Grippers bolt to this end piece of a robot arm. Datum: centre of the tool face, z into the arm.
- Gripper, ISO 9409-1-50-4-M6: spigot Ø63 h8, 6.5 high; recess Ø31.5 H7, 6.2 deep; four M6, 8 deep, on Ø50 at 45° and every 90°; pin hole Ø6 H7 on Ø50 at 180°.
- Signal socket: M8 x 1 thread 4.5 long, Ø11.8 collar with O-ring, at 180°, z = 17, sealing 34.5 from the axis. Its leads loop inside at radius 17.
- Arm: a ring of six posts, Ø57.92 outside and Ø44 inside, ends at z = 23. M3 screws stand out 4.7 mm at radius 25.5, every 60° from 30°; a 2.5 mm pin stands out 3 mm at 39.5°.
- Flat seal, Ø70 to 75, at z = 24.5, to be centred.
- Arm outside: Ø75.
- Load: 36 N m, any direction.
- 500 a year.

The standard fixes the front, so the free choices lie behind it. A Ø40 room opens toward the arm for the socket's leads. It stops at z = 14. A Ø30 well behind the standard recess ends at z = 12.5, so a 1.5 mm web closes the room against the gripper's side.

The posts sit in a Ø58 pilot, on a seat at z = 23 with six M3 threads. These are drilled to z = 16 and the M6 holes to z = 10, so 6 mm of metal lies between. The pin hole at 39.5° fixes the angle.

The signal socket needs a flat to seal on. It is 12.4 mm high and ends 1.3 mm below the rim, so the light's seal has an unbroken land. A lip of Ø69.9, 1 mm high, centres that seal.

6061-T6 is turned for the close diameters, then milled and tapped. The 8 mm M6 threads are 1.3 diameters deep.

The model, in CadQuery:

```python
"""Tool flange."""

import math
import cadquery as cq

PIN_LENGTH = 6
LEAD_IN = 0.5
PIN_FIT = 0.02  # a dowel's reamed holes are so much tighter on one side, and wider on the other
PITCH = {3: 0.5, 6: 1, 8: 1}

D = 75  # of the small joint
R = D / 2
TOOL_SPIGOT, TOOL_RECESS, TOOL_WELL = (63, 6.5), (31.5, 6.2), (30, 12.5)
TOOL_PCD, TOOL_THREAD, TOOL_PIN = 50, (6, 8), (6, 6.2)
TOOL_BODY = 24.5
LIGHT_WALL, TOOL_ROOM, TOOL_FLOOR = 2.5, 40, 14
CROWN_D = 58
CROWN_PILOT = 1.5
TOOL_SCREW_R = 25.5
CROWN_PIN, CROWN_PIN_ANGLE = 2.5, 39.5  # clocks the flange on one post
PORT_Z, PORT_FLAT, PORT_FLAT_WIDTH, PORT_THREAD = 17, 34.5, 12.4, 8  # the M8 tool socket; its flat leaves the light seal a whole land


def polar(r, angle):
    return (r * math.cos(math.radians(angle)), r * math.sin(math.radians(angle)))


def tapped(body, points, d, depth):
    """Threads along -z of the body's workplane, with the tap drill running on by two pitches."""
    return (body.pushPoints(points).hole(d, depth)
            .pushPoints(points).hole(d - PITCH[d], depth + 2 * PITCH[d]))


def reamed(body, points, d, depth):
    return (body.pushPoints(points).hole(d, depth)
            .pushPoints(points).hole(d - 0.2, depth + 0.7))


def tool_flange_section():
    """Half section, as (r, z)."""
    (spigot, step), (recess, sunk), (well, deep) = TOOL_SPIGOT, TOOL_RECESS, TOOL_WELL
    lip, seat = R - LIGHT_WALL - 0.05, TOOL_BODY - CROWN_PILOT
    spigot_r, top = spigot / 2 - 0.01, TOOL_BODY + 1
    return [(0, deep), (well / 2, deep), (well / 2, sunk), (recess / 2, sunk),
            (recess / 2, LEAD_IN), (recess / 2 + LEAD_IN, 0),
            (spigot_r - 1, 0), (spigot_r, 1), (spigot_r, step),
            (R - 1.5, step), (R, step + 1.5), (R, TOOL_BODY),
            (lip, TOOL_BODY), (lip, top - 0.3), (lip - 0.3, top),
            (CROWN_D / 2 + 0.3, top), (CROWN_D / 2, top - 0.3), (CROWN_D / 2, seat),
            (TOOL_ROOM / 2, seat), (TOOL_ROOM / 2, TOOL_FLOOR), (0, TOOL_FLOOR)]


flange = (cq.Workplane("XZ").polyline(tool_flange_section()).close()
          .revolve(360, (0, 0, 0), (0, 1, 0)))
flange = flange.cut(cq.Workplane("XY")
                    .box(10, D, PORT_FLAT_WIDTH, centered=(False, True, True))
                    .translate((-PORT_FLAT - 10, 0, PORT_Z)))

# the tool's threads and pin; the mouths in the face are chamfered
tool_screws = [polar(TOOL_PCD / 2, a) for a in (45, 135, 225, 315)]
tool_pin = [(-TOOL_PCD / 2, 0)]
flange = flange.copyWorkplane(cq.Workplane("XY").workplane(invert=True))
flange = tapped(flange, tool_screws, *TOOL_THREAD)
flange = flange.pushPoints(tool_screws).cskHole(
    TOOL_THREAD[0], TOOL_THREAD[0] + 2 * LEAD_IN, 90, TOOL_THREAD[1])
flange = reamed(flange, tool_pin, *TOOL_PIN)
flange = flange.pushPoints(tool_pin).cskHole(
    TOOL_PIN[0], TOOL_PIN[0] + 2 * LEAD_IN, 90, TOOL_PIN[1])

# the crown's screws and pin
flange = flange.copyWorkplane(cq.Workplane("XY", origin=(0, 0, TOOL_BODY - CROWN_PILOT)))
flange = tapped(flange, [polar(TOOL_SCREW_R, 30 + 60 * k) for k in range(6)], 3, 6)
flange = reamed(flange, [polar(TOOL_SCREW_R, CROWN_PIN_ANGLE)], CROWN_PIN + PIN_FIT, PIN_LENGTH / 2 + 0.3)

# the tool socket's port
flange = flange.copyWorkplane(cq.Workplane(
    cq.Plane(origin=(-PORT_FLAT, 0, PORT_Z), xDir=(0, 1, 0), normal=(-1, 0, 0))))
flange = tapped(flange, [(0, 0)], PORT_THREAD, 6)
flange = flange.pushPoints([(0, 0)]).hole(5.5, PORT_FLAT + 1 - TOOL_ROOM / 2)

result = flange
```
